Until a spacecraft module is bolted on, the open end of its tank rack must be kept free of dust. The end is a flat face 90 mm across, which is the datum, with a 62 mm bore 28 mm deep. Sixteen M6 holes on a 76 mm circle surround the bore. A 4 mm dowel hole lies on the same circle, midway between two of them. On the axis, a lapped 20 mm fuel spigot with a tapered tip rises to 4 mm below the face and must not be touched. Nor must a 6 mm vent spigot, 24 mm off the axis, which rises to 12 mm below the face. The closure is pushed in and taken off by hand or with a simple lever in a clean room, many times, and must not scratch the bore. Four a year are needed.

Acetal is clean, light and softer than the metal round it, so it won't mark the bore or the spigots. The cap is turned in two set-ups and two notches are milled.

A plug of 61.7 mm enters the bore by 10 mm. It is hollowed to 54 mm, up to 1 mm below the end face, which leaves 3 mm over the fuel spigot's tip. The plug's end stays 2 mm above the tip of the vent spigot. A groove of 59.4 mm holds a silicone ring with a 1.5 mm cord. The space for the cord is 1.3 mm, so a squeeze of 0.2 mm holds the cap by friction and seals it against dust.

The 4 mm thick rim is 90 mm across and covers the screw holes. Under it are two notches, 2 mm deep, where a lever can lift the cap. A notch that stands over a screw hole or the dowel hole leaves the hole's edge open; the cap is turned until both notches stand midway between screw holes, away from the dowel hole, and all are covered.

The part in CadQuery (millimetres):

```python
"""End cap."""

import cadquery as cq

SPINE_D = 90
CAP_T, CAP_PLUG, CAP_WALL, CAP_PLAY = 4, 10, 4, 0.3
CAP_SEAL_Z, CAP_GROOVE_D, CAP_GROOVE_W = -5, 59.4, 2
CAP_NOTCH_D, CAP_NOTCH = 12, 2  # two, under the rim, to lift it by
END_PILOT = 62

plug = (
    cq.Workplane("XY")
    .workplane(offset=-CAP_PLUG)
    .circle((END_PILOT - CAP_PLAY) / 2)
    .extrude(CAP_PLUG)
    .faces("<Z").edges().chamfer(1)
)

groove = (
    cq.Workplane("XY")
    .workplane(offset=CAP_SEAL_Z - CAP_GROOVE_W / 2)
    .circle(SPINE_D / 2)
    .circle(CAP_GROOVE_D / 2)
    .extrude(CAP_GROOVE_W)
)

notches = (
    cq.Workplane("XY")
    .polarArray(SPINE_D / 2, 0, 360, 2)
    .circle(CAP_NOTCH_D / 2)
    .extrude(CAP_NOTCH)
)

cap = (
    cq.Workplane("XY")
    .circle(SPINE_D / 2)
    .extrude(CAP_T)
    .faces("<Z").edges().chamfer(0.6)
    .faces(">Z").edges().chamfer(0.4)
    .union(plug)
    .faces("<Z").workplane(origin=(0, 0, 0))
    .hole(END_PILOT - 2 * CAP_WALL, CAP_PLUG - 1)
    .cut(groove)
    .cut(notches)
)

result = cap
```
